One hub is to serve all four wheels of a pool cleaner. Datum: wheel axis, z outward from the hub's inner face.

- Axle: 8 mm, ending at z = 31.3 under a 12 mm washer.
- Drive pinion (one wheel): 17 teeth, module 1.75, 24.5 mm off axis, teeth at z 1.5 to 9.5; its 14.2 mm hub reaches z = 14 and its shaft z = 15.5.
- Idler: 32 teeth, module 1.75, 66.6 mm off axis, z 14.3 to 24.3.
- Pawl (left wheels): slides across the axle at z = 13.7; 5.2 mm head, sprung out to radius 13.35 in the hub and 14.5 before the hub is on, with 3 mm of travel. It must lock one way and ride over the other.
- Cross pin (one wheel): 3 x 14 mm at z = 19.5.
- Bearing flange: face at z = 10.2.
- Track: 90 mm tread to z = 13, toothed groove to z = 25.5, where a separate outer rim joins.
- Outer rim: 3 mm web with a 15.2 mm bore; three 2.9 x 9.5 mm thread-forming screws at radius 22, a 3.6 mm peg hole at radius 17.5.
- Torque: 3 N m peak, 46 rpm, sandy water.
- 200,000 a year.

Gear teeth, pawl track and bearing go into one acetal moulding, which slides on a wet steel axle without grease.

The pinion's offset fixes a ring gear of 45 teeth inside the drum; the idler's distance fixes 44 teeth on the outer band. Leaving the outer rim off the hub lets the mould open straight.

Round the axle stands a pocket with two ramps. Each pushes the pawl in over half a turn and ends in a tooth, so it locks in one direction only. A 0.8 mm chamfer at its mouth presses the pawl in as the hub goes on, but only with a deep end of the pocket at the pawl; at a shallow end the pawl stops the hub.

The bearing sleeve is 13.5 mm long with an 8.15 mm bore: long enough to keep the wheel square, loose enough for sand. A slot 3.3 mm wide and 4 mm deep takes the cross pin. At 3 N m each pin end presses with 273 N on 3 x 3 mm, about 30 MPa.

Three screw bosses behind the outer face hold the rim, and a peg on that face clocks it.

The part in FreeCAD (millimetres):

```python
"""Wheel hub. Inner rim with the ring gear inside it, toothed band, snail and bearing sleeve, the same for all four wheels; z = 0 is the face toward the frame."""

import FreeCAD as App
import Part
from FreeCAD import Vector
from math import acos, cos, degrees, pi, radians, sin, sqrt, tan

DRAFT = 0.6
LEAD_IN = 0.5
SIDES = (-1, 1)                             # the pocket's two ramps
SMALL_PILOT = 2.3
SMALL_BOSS = 6.4
SHAFT_D = 8
PIN_SLOT = 3.3
WHEEL_R = 45
DRUM_WIDTH = 13
BAND_WIDTH = 12.5
WHEEL_WEB, DRUM_WEB = 3, 2.2
BAND_BORE_R = 33.5
SLEEVE_D, SLEEVE_FROM, SLEEVE_TO, SLEEVE_PLAY = 15, 17.5, 31, 0.15
RIM_SCREW_R, RIM_SCREW_ANGLES, RIM_BOSS = 22, (60, 180, 300), 6
PEG_R, PEG_D = 17.5, 3.4                    # the hub is gated on this peg
SIDE_MODULE, SIDE_BACKLASH = 1.75, 0.3
WHEEL_TEETH = 44
RING_TEETH = 45
RING_RECESS_D = 84
PAWL_STROKE = 3
PAWL_HEAD_D = 5.2
SNAIL_FROM, SNAIL_R, SNAIL_WALL, SNAIL_TOOTH, SNAIL_LEAD_IN = 10.5, 13.4, 2.2, 3.2, 0.8
SHARP = 0.001                               # radius of an inner corner where its draft starts


def polar(radius, angle, z=0):
    return Vector(radius * cos(radians(angle)), radius * sin(radians(angle)), z)


SLOPE = tan(radians(DRAFT))


def turned(profile):
    """A round body from its (radius, height) profile."""
    points = [Vector(r, 0, z) for r, z in profile]
    return Part.Face(Part.makePolygon(points + points[:1])).revolve(Vector(0, 0, 0), Vector(0, 0, 1), 360)


def inward(edge, point):
    """How far a point lies inside a line (2 points) or an arc (3 points), and the way in."""
    if len(edge) == 2:
        run = (edge[1] - edge[0]).normalize()
        way = Vector(-run.y, run.x, 0)
        return (point - edge[0]).dot(way), way
    circle = Part.Circle(*edge)
    spoke = circle.Center - point
    length = spoke.Length
    return circle.Radius - length, spoke * (1 / length)


def inset_corner(before, after, by):
    """The corner between two edges moved in: an arc at an inner corner, else a point."""
    point = after[0]
    a, b = inward(before, point)[1], inward(after, point)[1]
    if by > 0 and a.x * b.y - a.y * b.x < 0:
        return [point + a * by, point + (a + b).normalize() * by, point + b * by]
    for _ in range(6):
        (s, a), (t, b) = inward(before, point), inward(after, point)
        s, t, cross = by - s, by - t, a.x * b.y - a.y * b.x
        point = point + Vector((s * b.y - t * a.y) / cross, (t * a.x - s * b.x) / cross, 0)
    return [point]


def inset(outline, by, z):
    """The wire of a counterclockwise outline moved in all round, at height z."""
    corners = [inset_corner(before, after, by) for before, after in zip(outline[-1:] + outline[:-1], outline)]
    edges = []
    for edge, here, after in zip(outline, corners, corners[1:] + corners[:1]):
        if len(here) == 3:
            edges.append(Part.Arc(*here).toShape())
        if len(edge) == 3:
            middle = edge[1] + inward(edge, edge[1])[1] * by
            edges.append(Part.Arc(here[-1], middle, after[0]).toShape())
        else:
            edges.append(Part.LineSegment(here[-1], after[0]).toShape())
    return Part.Wire(edges).translated(Vector(0, 0, z))


def drafted(outline, z, depth, draft=DRAFT):
    """A prism that narrows upward from z."""
    root = inset(outline, SHARP if draft > 0 else 0, z)
    tip = inset(outline, depth * tan(radians(draft)), z + depth)
    return Part.makeLoft([root, tip], True, True)


def peg(at, way, d, length, draft=DRAFT):
    """A boss or a cored hole that narrows along its way."""
    return Part.makeCone(d / 2, d / 2 - length * tan(radians(draft)), length, at, way)


def rib(start, end, way, height, thick):
    """A drafted rib on the root line from start to end."""
    length = (end - start).Length
    run = (end - start).normalize()
    side, lean = run.cross(way), height * SLOPE
    wedge = Part.makeWedge(0, 0, 0, lean, lean, length, height, thick, thick - lean, length - lean)
    wedge.Placement = App.Placement(start - side * (thick / 2), App.Rotation(run, way, side, "XYZ"))
    return wedge


def pilot(at, way, d, depth):
    """A cored screw hole with its lead-in."""
    return peg(at, way, d + 0.1, depth).fuse(peg(at, way, d + 1.1, 0.7, 45))


def shaft_hole(d, start, end, land):
    """A moulded bore along z: a land in the middle, where the core pins meet, and draft toward both ends."""
    middle, waist = (start + end) / 2, d / 2
    mouth = waist + ((end - start - land) / 2 - LEAD_IN) * SLOPE
    return turned([(0, start), (mouth + LEAD_IN, start), (mouth, start + LEAD_IN), (waist, middle - land / 2), (waist, middle + land / 2), (mouth, end - LEAD_IN), (mouth + LEAD_IN, end), (0, end)])


def gear(module, teeth, backlash, shift=0.0, tip=1.0, root=1.25, shrink=0.0):
    """The outline of a 20 degree involute spur gear, one tooth on +x; shrink takes the draft off all round."""
    pitch, pressure = module * teeth / 2, radians(20)
    base = pitch * cos(pressure)
    outer, inner = pitch + module * (tip + shift) - shrink, pitch - module * (root - shift) - shrink
    thick = module * (pi / 2 + 2 * shift * tan(pressure)) - backlash / 2 - 2 * shrink

    def half(radius):
        roll = acos(min(base / radius, 1))
        return degrees(thick / (2 * pitch) + tan(pressure) - pressure - tan(roll) + roll)

    low, edges = max(base, inner + 0.2 * module), []
    flank = [low, (low + outer) / 2, outer]
    for k in range(teeth):
        turn = k * 360 / teeth
        up, down = ([polar(r, turn + way * half(r)) for r in flank] for way in (-1, 1))
        foot = half(low) + degrees(0.1 * module / inner)
        feet = [polar(inner, a) for a in (turn - foot, turn + foot, turn + 360 / teeth - foot)]
        edges += [[feet[0], up[0]], up, [up[2], down[2]],
                  down[::-1], [down[0], feet[1]], [feet[1], feet[2]]]
    return edges


def hub_pilots():
    return [pilot(polar(RIM_SCREW_R, a, DRUM_WIDTH + BAND_WIDTH), Vector(0, 0, -1), SMALL_PILOT, WHEEL_WEB + RIM_BOSS) for a in RIM_SCREW_ANGLES]


def snail(wall=0, tooth=0):
    """The pawl's pocket: two ramps, each of which pushes the pawl in over half a turn and ends in a tooth."""
    centre, flank = PAWL_STROKE / 2, PAWL_HEAD_D / 2 + 0.05 + tooth
    ramp = SNAIL_R - centre + wall
    chord, edges = sqrt(ramp**2 - flank**2), []
    for way in SIDES:
        deep, high = Vector(way * (centre + chord), -way * flank, 0), Vector(way * (centre - chord), way * flank, 0)
        edges += [[deep, Vector(way * centre, way * ramp, 0), high], [high, deep * -1]]
    return edges


face, shoulder, recess = DRUM_WIDTH + BAND_WIDTH, DRUM_WIDTH - DRUM_WEB, 2
web, up, down = face - WHEEL_WEB, Vector(0, 0, 1), Vector(0, 0, -1)

drum = Part.makeCone(WHEEL_R - 0.6, WHEEL_R, DRUM_WIDTH)
hub = drum.makeFillet(0.8, [e for e in drum.Edges if isinstance(e.Curve, Part.Circle)])
hub = hub.fuse(drafted(gear(SIDE_MODULE, WHEEL_TEETH, SIDE_BACKLASH, shrink=-0.06), DRUM_WIDTH, BAND_WIDTH, 0.55))
ring = gear(SIDE_MODULE, RING_TEETH, -SIDE_BACKLASH, tip=1.2, root=0.75, shrink=-0.04)
hub = hub.cut(drafted(ring, recess, shoulder - recess, 0.55))
hub = hub.cut(peg(Vector(0, 0, 0), up, RING_RECESS_D, recess, 2))
hub = hub.cut(peg(Vector(0, 0, shoulder), up, 2 * BAND_BORE_R, web - shoulder))
hub = hub.fuse(drafted(snail(SNAIL_WALL, SNAIL_TOOTH), SNAIL_FROM, web - SNAIL_FROM, -DRAFT))
hub = hub.cut(drafted(snail(), SNAIL_FROM, web - SNAIL_FROM))
# the chamfer presses the pawl in as the hub goes on with a deep end at the pawl
hub = hub.cut(drafted(snail(SNAIL_LEAD_IN, SNAIL_LEAD_IN), SNAIL_FROM, SNAIL_LEAD_IN + 0.4, 45))
hub = hub.fuse(turned([(0, SLEEVE_FROM), (SLEEVE_D / 2 - 0.2, SLEEVE_FROM), (SLEEVE_D / 2, face), (SLEEVE_D / 2 - 0.05, SLEEVE_TO - LEAD_IN), (SLEEVE_D / 2 - LEAD_IN, SLEEVE_TO), (0, SLEEVE_TO)]))
hub = hub.fuse([rib(polar(6, a, web), polar(BAND_BORE_R + 1, a, web), down, 4.5, 1.6) for a in range(0, 360, 60)])
hub = hub.fuse([peg(polar(RIM_SCREW_R, a, web), down, SMALL_BOSS, RIM_BOSS) for a in RIM_SCREW_ANGLES])
hub = hub.cut(hub_pilots())
# the peg clocks the rim
hub = hub.fuse(peg(Vector(0, PEG_R, face), up, PEG_D, SLEEVE_TO - face, 1))
hub = hub.cut(shaft_hole(SHAFT_D + SLEEVE_PLAY, SLEEVE_FROM, SLEEVE_TO, SLEEVE_TO - SLEEVE_FROM - 3))
# slot for the axle's cross pin
hub = hub.cut(rib(Vector(-8, 0, SLEEVE_FROM), Vector(8, 0, SLEEVE_FROM), up, 4, PIN_SLOT))

result = hub.removeSplitter()
Part.show(result)
```
